This is the pivot bearing housing of a sprung wheel arm. The arm is a 12 mm steel plate that swings 3° up and 4° down on a fixed 16 mm pin.

Distances run along the pin from the chassis web's face. The bracket that holds the pin's other end has its face at 64 mm. The arm plate lies between 42 and 54 mm and is 48 mm high there. Two flanged sintered bushes run on the pin, one from each end: outside diameter 22, shank 13 long, flange 3 thick. Leave 0.3 mm of play between each flange and the face beside it.

The wheel stands outboard of its spring, which puts a tilting moment of up to 39 N m on the bushes. They must line up, or the arm will bind. Quantity: 120 a year, two per vehicle. Floor dust reaches the area.

The tilting moment makes the distance between the bushes count, so the sleeve fills the whole space: 64 − 2 × (3 + 0.3) = 57.4 mm. The bush shanks' centres are then 44.4 mm apart, and 39 N m becomes about 880 N on each.

It is turned from S235 bar, which welds to the steel arm. The outside diameter is 32 mm, leaving a 5 mm wall round the 22 mm bushes and staying well inside the 48 mm plate.

Welding pulls a finished bore out of round. The sleeve is therefore bored to 21.5 mm and welded in first. Only then is it reamed 22 H7 right through in one pass, so both seats share one axis. The bore runs straight, without a step, to allow that. Chamfers of 0.5 mm at both mouths lead the bushes in.

The part in FreeCAD (millimetres):

```python
"""Rocker sleeve, drawn as finished. The seats of its bushes are reamed H7 after welding.

z runs along the pin; z = 0 is the sleeve's inner end, 3.3 mm from the chassis web's face.
"""

import FreeCAD as App
import Part
from FreeCAD import Vector

WEB_Y = 185
WEB_T = 5
PIVOT_BRACKET_Y = 254
SLEEVE_D = 32
BUSH_D = 22
BUSH_FLANGE = 3
END_PLAY = 0.3
WEB_OUT = WEB_Y + WEB_T
SLEEVE_L = PIVOT_BRACKET_Y - WEB_OUT - 2 * (BUSH_FLANGE + END_PLAY)

sleeve = Part.makeCylinder(SLEEVE_D / 2, SLEEVE_L)
sleeve = sleeve.cut(Part.makeCylinder(BUSH_D / 2, SLEEVE_L + 2, Vector(0, 0, -1)))
rims = [e for e in sleeve.Edges if isinstance(e.Curve, Part.Circle)]
sleeve = sleeve.makeChamfer(0.5, rims)

result = sleeve
Part.show(result)
```
